Each side of a rover's suspension turns on a 15 mm steel shaft, which must stop at 15° either way. Design the piece on the shaft that meets the stops; eight a year.

From the shaft's axis, two rubber pads of 15 mm diameter stand 26 mm fore and aft, their tops 13.5 mm below. Each sits in a metal cup of 21 mm outside diameter, whose rim is 14.8 mm below the axis and takes over at 17° when the rubber is squeezed. The shaft has a vertical 4.2 mm cross hole in the pads' plane. Along the shaft there are 18 mm free inward of that plane and 9 mm outward.

The stop may see 15 N m, and a blow when a wheel drops off a rock. The piece slides on from the shaft's end and must come off again.

A pad wears and tilts if it is struck on its edge, so the undersides of both arms slope at 15° and lie flat on the rubber just when the shaft reaches its limit. The arms reach 40 mm out, which is 37 mm once they are swung down, just past the cup's far rim at 36.5 mm.

15 N m at 26 mm is 577 N on a pad. An M4 screw through lever and shaft carries the torque: 15,000 / 15 = 1,000 N at each side of the shaft, or 129 MPa in the thread's core. Its hole is 4.2 mm above the axis and tapped M4 below, so no nut is needed.

The thinnest place is the 3.5 mm web over the bore, less the screw hole. If it and the lower web carry the whole moment as a pair, it sees 38 MPa. The blow is not in that figure, so I use 7075-T6. The lever is milled from plate, 10 mm thick, with the bore reamed and one mouth chamfered to slide on.

The model, in build123d:

```python
"""Stop lever. The shaft's axis is z, with the origin in the pads' plane; y points up."""

from math import cos, radians, sin, tan
from build123d import *

PIVOT_Z = 178
SWING = 15
LEAD = 0.5
B6902 = (15, 28, 7)
PIN_HOLE = 4.2
LEVER_T = 10
LEVER_L = 80
LEVER_TOP = 11
BUFFER_H = 8
STOP_POST_H = 17
BELLY_Z = 132
SHEET_T = 1.5
FRAME_Z = BELLY_Z + SHEET_T
FRAME_T = 6
DECK_Z = FRAME_Z + FRAME_T


def R(size):
    return fillet, size


def outline(corners, plane=Plane.XY):
    """A closed sketch through (u, v) corners; a third entry, R(size), rounds that corner."""
    points = [c[:2] for c in corners]
    if sum(a[0] * b[1] - b[0] * a[1] for a, b in zip(points, points[1:] + points[:1])) < 0:
        points.reverse()
    with BuildSketch(plane, mode=Mode.PRIVATE) as drawn:
        Polygon(*points, align=None)
        for u, v, *breaks in corners:
            for kind, size in breaks:
                kind(drawn.vertices().sort_by_distance((u, v, 0))[0], size)
    return drawn.sketch


def radial(r, z, angles=(0,)):
    return [Rot(0, 0, a) * Pos(r, 0, z) * Rot(0, 90, 0) for a in angles]


UNDER = (Align.CENTER, Align.CENTER, Align.MAX)


def drilled(places, d, depth, point=False):
    """Holes down from each place; a blind one ends in the drill's point."""
    with Locations(*places):
        Cylinder(d / 2, depth, align=UNDER, mode=Mode.SUBTRACT)
        if point:
            with Locations((0, 0, -depth)):
                Cone(0, d / 2, 0.3 * d, align=UNDER, mode=Mode.SUBTRACT)


def coned(places, across, angle=90):
    """The mouths of holes, opened to so much across."""
    slope = tan(radians(angle / 2))
    with Locations(*(p * Pos(0, 0, 1) for p in places)):
        Cone(0, across / 2 + slope, across / 2 / slope + 1, align=UNDER, mode=Mode.SUBTRACT)


def lever_sole(x):
    """The underside of an arm, which lies flat on its buffer at the end of the swing."""
    return (DECK_Z + STOP_POST_H + BUFFER_H - PIVOT_Z + x * sin(radians(SWING))) / cos(radians(SWING))


LEVER_FOOT = lever_sole(LEVER_T / 2)

right = [(LEVER_T / 2, LEVER_TOP, R(6)), (LEVER_L / 2, 2, R(2)), (LEVER_L / 2, lever_sole(LEVER_L / 2), R(1)), (LEVER_T / 2, LEVER_FOOT, R(6))]
with BuildPart() as lever:
    extrude(outline(right + [(-u, *rest) for u, *rest in reversed(right)]), LEVER_T / 2, both=True)
    Hole(B6902[0] / 2)
    coned([Pos(0, 0, LEVER_T / 2)], B6902[0] + 2 * LEAD)
    drilled(radial(LEVER_TOP, 0, [90]), PIN_HOLE, LEVER_TOP)
    drilled(radial(0, 0, [90]), 4, -LEVER_FOOT)

result = lever.part
```
